Please design the fixed foot of an indoor pan-tilt camera head; 20,000 a year. Datum: pan axis and mounting surface, mm; angles run from the 2.2 × 16 lock screw (z 2.65, head at radius 60.8).

- Plate underneath: lip bore radius 25.2, groove radius 29.5, lip z 2.6–4.9; 30° entries at 7, 92, 192 and 287°; locks after 32° clockwise. It reaches radius 49.2 at 0°, in a fork that takes the lock screw's tip.
- Spindle: 8 mm square on 10 mm, z 6–9.4; M5 screw from below, 15 mm washer.
- Gear: sits at z 7.3, bore 21.06, 3.96 mm key slot at radius 20, 245°. Its switch cam, a springy arm 2.6 mm wide at 65°, reaches radius 43.2 and bends 3.5° either way.
- Six rollers, 12 × 3, hubs 4.4 × 4, axles 2.4 × 6.8, centres at radius 53.8, z 12.5.
- Turning drum: inner radius 58, skirt down to z 5.8, ceiling z 18.5.
- Head's stops: radii 30.2–32.6, down to z 9, met at 47° and 83°.

Load: 24 N and 1.03 N m, upright or hung. Keep dust out.

Catches, roller slots, stops and a spindle socket in one piece at this volume mean a moulding. ABS is enough: the worst catch carries about 25 N, roughly 6 MPa at its root. It is painted.

The rim is 120 mm across and alone touches the surface; the rest stands 0.4 mm clear. The deck is raised to z 7.3 over the plate. Outside radius 51.7 it drops to 5.3, because the rollers reach down to 6.5. A 1.5 mm lip rises to z 17 inside the drum's skirt. It makes a labyrinth with a 0.6 mm gap and is also the rollers' outer cheek. Axle slots open upward, so the rollers are simply laid in.

A 21 mm boss centres the gear and a 4 mm peg takes its torque. Eight ribs stiffen the socket. Windows over the four catches let the mould form them without slides; only the lock screw's hole needs one. As drawn, though, each window ends flush with its catch, so the mould's halves would rub there with no draft. Before the tool is cut, the windows must grow from 28° to 29°: 0.2 mm more at each end, over 2.6 mm of height, gives about 5°.

CAD program (FreeCAD, mm):

```python
"""Base. The fixed ring and deck; its lock screw lies along +x."""

import math
import FreeCAD as App
import Part
from FreeCAD import Vector


def sin(angle):
    return math.sin(math.radians(angle))


def cos(angle):
    return math.cos(math.radians(angle))


def tan(angle):
    return math.tan(math.radians(angle))


def polar(radius, angle, z=0.0):
    """The point at a radius, an angle and a height."""
    return Vector(radius * cos(angle), radius * sin(angle), z)


WALL = 2
DRAFT = 1
RIB_DRAFT = 0.6
RIB_T = 1.3
LEAD_IN = 0.3
SMALL_PILOT_D = 1.7
SMALL_CLEAR_D = 2.4
BASE_D = 120
RING_H = 5.3
PIP_COUNT, PIP_W, PIP_H = 12, 1.5, 0.2  # the drum's skirt lands on them under an overload
DECK_R, DECK_TOP = 51.7, RING_H + WALL  # inside the rollers the deck is raised over the mounting plate
UNDER_Z = 0.4  # all but the rim stands clear of the shelf
LIP_R, LIP_T, LIP_TOP = 57.4, 1.5, 17  # labyrinth inside the skirt, and outer cheek of the rollers
BASE_BOSS_R, BASE_BOSS_TOP, WASHER_SEAT_R, WASHER_SEAT_Z = 10.5, 9.4, 8.2, 6  # takes the spindle and centres the pan gear
BASE_RIB_COUNT, BASE_RIB_ANGLE = 8, 25
GEAR_PEG_D, GEAR_PEG_R, GEAR_PEG_H = 4, 20, 2.8  # takes the pan torque
BAYONET_RS = (22.6, 24.8)
CATCH_ANGLES = (60, 160, 255, 335)  # uneven, so the base enters one way only
CATCH_SPAN, CATCH_R, CATCH_TOP, CATCH_ROOT_R = 28, 29.2, 2.7, 0.5
LOCK_ANGLE = -20  # of the lock screw, from the head's rear at mid-pan; in this program the screw lies along +x
LOCK_Z = RING_H / 2
LOCK_BOSS_W = 6
LEAF_ANGLE = 45  # of the gear's switch cam, from the same line; thus 65 from the lock screw
PAN_STOP_RS, BASE_STOP_ANGLES, BASE_STOP_TOP = (30.2, 32.6), (4.5, 18), 14  # a curved wall on each side of that cam
GROOVE_R = 29.5
FORK_R = 49.2
DRUM_TOP = 20.5
ROLLER_COUNT = 6
ROLLER_D = 12
AXLE_D = 2.4
AXLE_PLAY = 0.3
ROLLER_Z = DRUM_TOP - WALL - ROLLER_D / 2
ROLLER_ANGLES = [360 * (k + 0.5) / ROLLER_COUNT for k in range(ROLLER_COUNT)]
CHEEK_R, CHEEK_W = 50.8, 7
PAN_BEARING = (10, 19, 5, 12.9)  # 6800: bore, outside, width, inner ring
SPINDLE_SQUARE = 8


def about_z(shape, angle):
    """A copy turned about z."""
    return shape.rotated(Vector(0, 0, 0), Vector(0, 0, 1), angle)


def fan(inner, outer, span, middle=0.0, z=0.0):
    """The outline of a piece of a ring."""
    a, b = middle - span / 2, middle + span / 2
    return Part.Wire([
        Part.Arc(polar(outer, a, z), polar(outer, middle, z), polar(outer, b, z)).toShape(),
        Part.LineSegment(polar(outer, b, z), polar(inner, b, z)).toShape(),
        Part.Arc(polar(inner, b, z), polar(inner, middle, z), polar(inner, a, z)).toShape(),
        Part.LineSegment(polar(inner, a, z), polar(outer, a, z)).toShape(),
    ])


def four_flats(d, flats, z_from, z_to):
    """A square bar with its corners turned off."""
    height = z_to - z_from
    bar = Part.makeBox(flats, flats, height, Vector(-flats / 2, -flats / 2, z_from))
    return Part.makeCylinder(d / 2, height, Vector(0, 0, z_from)).common(bar)


def turned(*points):
    """A solid of revolution about z from (radius, z) points."""
    outline = [Vector(r, 0, z) for r, z in points]
    face = Part.Face(Part.makePolygon(outline + outline[:1]))
    return face.revolve(Vector(0, 0, 0), Vector(0, 0, 1), 360)


def post(d, z_from, z_to, draft=RIB_DRAFT):
    """A drafted round post: d at z_from, thinner toward z_to."""
    thin = d / 2 - abs(z_to - z_from) * tan(draft)
    return turned((0, z_from), (d / 2, z_from), (thin, z_to), (0, z_to))


def rib(start, end, t, z_from, z_to):
    """A drafted rib along x: t at z_from, thinner toward z_to."""
    thin = t / 2 - abs(z_to - z_from) * tan(RIB_DRAFT)
    outline = [Vector(start, -t / 2, z_from), Vector(start, t / 2, z_from),
               Vector(start, thin, z_to), Vector(start, -thin, z_to)]
    return Part.Face(Part.makePolygon(outline + outline[:1])).extrude(Vector(end - start, 0, 0))


def catch_windows():
    """The openings in the deck over the catches; they round each catch's root."""
    inner, lean = BAYONET_RS[1] - 0.1, (DECK_TOP - CATCH_TOP) * tan(RIB_DRAFT)
    r = CATCH_ROOT_R
    run = r * tan(45 - RIB_DRAFT / 2)  # from the corner to the ends of its rounding
    middle = 225 + RIB_DRAFT / 2
    floor_end = Vector(inner + run, 0, CATCH_TOP)
    wall_end = Vector(inner - run * sin(RIB_DRAFT), 0, CATCH_TOP + run * cos(RIB_DRAFT))
    arc_middle = Vector(inner + run + r * cos(middle), 0, CATCH_TOP + r + r * sin(middle))
    sides = Part.makePolygon([floor_end, Vector(GROOVE_R, 0, CATCH_TOP), Vector(GROOVE_R, 0, DECK_TOP),
                              Vector(inner - lean, 0, DECK_TOP), wall_end])
    section = Part.Face(Part.Wire(sides.Edges + [Part.Arc(wall_end, arc_middle, floor_end).toShape()]))
    return [about_z(section, angle - CATCH_SPAN / 2).revolve(Vector(0, 0, 0), Vector(0, 0, 1), CATCH_SPAN)
            for angle in CATCH_ANGLES]


def pan_stop(span, middle, z_from, z_to):
    """A curved wall that takes the blow along its length; it is thinner toward z_to."""
    inner, outer = PAN_STOP_RS
    outlines = []
    for z in (z_from, z_to):
        thin = abs(z - z_from) * tan(RIB_DRAFT)
        outlines.append(fan(inner + thin, outer - thin, span - 2 * math.degrees(thin / inner), middle, z))
    return Part.makeLoft(outlines, True, True)


def lock_pilot():
    """The lock screw's stepped hole, along +x."""
    place = App.Placement(Vector(BASE_D / 2, 0, LOCK_Z), App.Rotation(Vector(0, 1, 0), 90))
    steps = [post(SMALL_CLEAR_D, 0, -2 * WALL), post(SMALL_PILOT_D + 0.1, -2 * WALL, FORK_R - BASE_D / 2)]
    return [step.transformed(place.toMatrix()) for step in steps]


rim, (inner, outer), leaf = BASE_D / 2, BAYONET_RS, LEAF_ANGLE - LOCK_ANGLE
lean, lip_lean, thin = RING_H * tan(DRAFT), (LIP_TOP - RING_H) * tan(DRAFT), RING_H * tan(RIB_DRAFT)
base = turned((rim, 0), (rim - lean, RING_H), (LIP_R, RING_H), (LIP_R - lip_lean, LIP_TOP), (LIP_R - LIP_T + lip_lean, LIP_TOP), (LIP_R - LIP_T, RING_H),
              (DECK_R, RING_H), (DECK_R, DECK_TOP), (BASE_BOSS_R, DECK_TOP), (BASE_BOSS_R, BASE_BOSS_TOP - LEAD_IN), (BASE_BOSS_R - LEAD_IN, BASE_BOSS_TOP),
              (0, BASE_BOSS_TOP), (0, WASHER_SEAT_Z), (WASHER_SEAT_R, WASHER_SEAT_Z), (WASHER_SEAT_R + lean, RING_H), (DECK_R - WALL, RING_H),
              (DECK_R - WALL, RING_H - WALL), (rim - WALL - lean, RING_H - WALL), (rim - WALL, 0))
under = []
rib_step = 360 / BASE_RIB_COUNT
for a, b in (BAYONET_RS, (WASHER_SEAT_R + lean, WASHER_SEAT_R + WALL)):  # two ring walls and the ribs between them
    ring = turned((a, RING_H), (a + thin, UNDER_Z), (b - thin, UNDER_Z), (b, RING_H))
    under.append(about_z(ring, BASE_RIB_ANGLE + rib_step))  # its seam lies within a rib and a catch
for k in range(BASE_RIB_COUNT):
    under.append(about_z(rib(WASHER_SEAT_R + 1, inner + 1, RIB_T, RING_H, UNDER_Z), BASE_RIB_ANGLE + k * rib_step))
catch_h = RING_H - WALL - UNDER_Z  # bayonet catches and the lock screw's boss
for angle in CATCH_ANGLES:
    under.append(Part.Face(fan(outer - 1, CATCH_R, CATCH_SPAN, angle, UNDER_Z)).extrude(Vector(0, 0, catch_h)))
under.append(Part.makeBox(rim - DECK_R + WALL / 2, LOCK_BOSS_W, catch_h, Vector(DECK_R - WALL, -LOCK_BOSS_W / 2, UNDER_Z)))
base = base.multiFuse(under).removeSplitter()
base = base.cut(catch_windows() + lock_pilot())
# the spindle's square
base = base.cut(four_flats(PAN_BEARING[0] + 0.05, SPINDLE_SQUARE + 0.05, WASHER_SEAT_Z, BASE_BOSS_TOP)).removeSplitter()
mouth = [e for e in base.Edges
         if all(abs(v.Z - BASE_BOSS_TOP) < 0.01 and math.hypot(v.X, v.Y) < WASHER_SEAT_R for v in e.Vertexes)]
base = base.makeChamfer(0.4, mouth)

peg = Part.makeCylinder(GEAR_PEG_D / 2, GEAR_PEG_H, polar(GEAR_PEG_R, leaf + 180, DECK_TOP))
peg = peg.makeChamfer(0.6, [e for e in peg.Edges if e.CenterOfMass.z > DECK_TOP + GEAR_PEG_H - 0.01])
above = [peg]
pip = Part.makeBox(1.8, PIP_W, PIP_H, Vector(rim - 1.1 - 1.8 / 2, -PIP_W / 2, RING_H))
above += [about_z(pip, 360 * k / PIP_COUNT) for k in range(PIP_COUNT)]
near, far = BASE_STOP_ANGLES
above += [pan_stop(far - near, leaf + side * (near + far) / 2, DECK_TOP, BASE_STOP_TOP) for side in (-1, 1)]
# inner cheeks of the rollers
cheek_lean = (LIP_TOP - DECK_TOP) * tan(DRAFT)
cheek_in, cheek_out = CHEEK_R - LIP_T / 2, CHEEK_R + LIP_T / 2
cheek = Part.makeWedge(cheek_in, DECK_TOP, -CHEEK_W / 2, -CHEEK_W / 2 + cheek_lean, cheek_in + cheek_lean,
                       cheek_out, LIP_TOP, CHEEK_W / 2, CHEEK_W / 2 - cheek_lean, cheek_out - cheek_lean)
cheek = cheek.rotated(Vector(0, 0, 0), Vector(1, 0, 0), 90)
above += [about_z(cheek, angle) for angle in ROLLER_ANGLES]
base = base.multiFuse(above).removeSplitter()

# the axles lie at the bottom of deep slots, which the drum closes
slot = (AXLE_D + AXLE_PLAY) / 2
slot_x, slot_z = CHEEK_R - LIP_T, ROLLER_Z + AXLE_PLAY / 2
left, right = Vector(slot_x, -slot, slot_z), Vector(slot_x, slot, slot_z)
sides = Part.makePolygon([right, Vector(slot_x, slot + LEAD_IN, slot_z + ROLLER_D / 2),
                          Vector(slot_x, -slot - LEAD_IN, slot_z + ROLLER_D / 2), left])
bottom = Part.Arc(left, Vector(slot_x, 0, slot_z - slot), right).toShape()
axle_slot = Part.Face(Part.Wire(sides.Edges + [bottom])).extrude(Vector(rim - CHEEK_R, 0, 0))
base = base.cut([about_z(axle_slot, angle) for angle in ROLLER_ANGLES])

result = base
Part.show(result)
```
